When a worker falls, two pawls on the rope drum of his lifeline swing out and catch this part, which then slips as the rotor of a friction brake. Heights are from its rear friction face.

- It turns on a shaft whose corners measure 25.9 mm across.
- Linings, 56 to 72 mm in diameter, press on both sides with 7.3 kN. Slip torque is 170 N m.
- The front lining's pressure plate (72 mm across), a disc spring and a nut stand in front of it, up to height 17.5.
- Two pawls, 5 mm thick, lie opposite each other at heights 15.5 to 20.5. They rest within 39 mm of the axis and swing out to 45 mm, with a nearly radial edge in front. Seen from the pawls' side of this part, they go round clockwise as the rope runs out, and must be caught in that direction.
- One pawl alone may carry the torque: 4 kN round the axis and about as much outward.
- A plate turns at height 21. The frame leaves 54 mm of radius.
- Outdoors, unsealed, and it may stand still for years before it has to slip.
- 20,000 a year.

A rotor that must slip after years in damp air can't rust to its linings, and plating would wear off its faces. It is therefore stainless 420, bare and passivated, and hardened to 45 HRC. Investment casting forms the cup and the teeth in one piece.

The cup is 97 mm across and 20 mm high, so its teeth surround the pressure plate and spring. Eight inward teeth reach from 45 mm radius to 40, which clears the resting pawls. Eight also puts a tooth before both pawls at once, at most 45° away. The tooth faces are radial, to suit the pawls' edges. 4 kN on about 17 mm² of face is 235 MPa. Behind the deepest root, 3.5 mm of rim takes the outward push.

The web is 3 mm thick. Its friction faces stand 0.5 mm proud on both sides, out to 38.5 mm radius, so that the grinding wheel touches nothing else.

The part in CadQuery (millimetres):

```python
"""Ratchet. A cup with inward teeth; its bare, ground web slips between the two linings."""

import math
import cadquery as cq

TEETH, TOOTH_R, ROOT_R, RATCHET_R, RATCHET_H, TOOTH_AT = 8, 40, 45, 48.5, 20, -50
WEB_T = 3
FACE_R = 38.5
KEY_D = 26


def around(radius, angle):
    return radius * math.cos(math.radians(angle)), radius * math.sin(math.radians(angle))


stock = 0.0

pitch, land = 360 / TEETH, 0.5

teeth = cq.Workplane("XY", origin=(0, 0, WEB_T - land)).moveTo(*around(TOOTH_R, TOOTH_AT))
for face in (TOOTH_AT + k * pitch for k in range(TEETH)):
    teeth = teeth.lineTo(*around(ROOT_R, face)).threePointArc(
        around(ROOT_R - 1.2, face + pitch / 2), around(TOOTH_R, face + pitch)
    )
teeth = teeth.close().extrude(RATCHET_H).edges("|Z").fillet(0.6)
teeth = teeth.faces("<Z").edges().fillet(0.5)

web = cq.Workplane("XY", origin=(0, 0, -stock)).circle(FACE_R).extrude(WEB_T + 2 * stock)

ratchet = (
    cq.Workplane("XY", origin=(0, 0, land))
    .circle(RATCHET_R)
    .extrude(RATCHET_H - land)
    .cut(teeth)
    .union(web)
    .faces("<Z")
    .workplane(origin=(0, 0, 0))
    .hole(KEY_D + 2 * (0.1 - stock))
)

result = ratchet
```
